A rubber apron hangs from the front of a control box on a greenhouse sprayer. It keeps drips from a valve just ahead from blowing in under the box. The apron needs something firm to be glued to that can be taken off with it.

Work from the middle of the front wall's lower edge. The wall is flat, 150 mm wide and 66 mm high. Two M4 button-head screws, heads 7.6 mm across, already go through it 55 mm to each side and 13 mm up; use those. The apron is 2 mm rubber, 140 mm wide. Its glued band covers the lowest 7 mm, on the side away from the wall. The valve is 12 mm in front of the wall.

A passing hose may tug at the apron with 10 N. Wet with pesticide, washed often, and seen by every customer. 300 a year.

Two existing screws and a 7 mm glue band settle most of this: a flat strip that goes under the screw heads and ends level with the wall's lower edge.

It is 20 mm high. The glue band takes the lowest 7 mm, the screw heads begin 9 mm up, and the rest is metal above the 4.5 mm holes. It is 146 mm long, so it carries the apron's full width and stops 2 mm short of the wall's corners. Its own corners are rounded to 3 mm.

The material is 1.5 mm 5052 aluminium, laser-cut without a bend and powder coated. A 10 N tug at the lower edge, 13 mm below a screw, bends it by about 12 MPa if 30 mm of its length shares the load. Midway between the screws, which are 110 mm apart, the same tug is harder on it: about 37 MPa across the full 20 mm height, still far below the 160 MPa or so at which 5052-H32 yields. Strip and screw head together stand less than 4 mm off the wall, well clear of the valve.

The part in FreeCAD (millimetres):

```python
"""Apron strip. It goes under the two front screws of the box; z = 0 lies on the wall, y = 0 is level with the wall's lower edge."""

import FreeCAD as App
import Part
from FreeCAD import Vector

THIN, SHEET = 1.5, 2  # the two sheet thicknesses; each is bent at one thickness inside
CLEAR = {3: 3.4, 4: 4.5, 5: 5.5, 6: 6.6, 8: 9, 10: 11}  # clearance holes, ISO 273
TUBE_D = 22
RAIL_Z = 788
BOX_X = 75
BOX_H = 66
BOX_LIP = 20
BOX_TOP = RAIL_Z - TUBE_D / 2 - SHEET
BOX_LOW = BOX_TOP - BOX_H
BOX_SCREW_X, BOX_SCREW_Z = 55, BOX_LOW + 13

width = 2 * BOX_X - 4
strip = Part.makeBox(width, BOX_LIP, THIN, Vector(-width / 2, 0, 0))
strip = strip.makeFillet(3, [e for e in strip.Edges if e.BoundBox.ZLength > THIN / 2])
for side in (-1, 1):
    strip = strip.cut(Part.makeCylinder(CLEAR[4] / 2, THIN + 2, Vector(side * BOX_SCREW_X, BOX_SCREW_Z - BOX_LOW, -1)))

result = strip
Part.show(result)
```
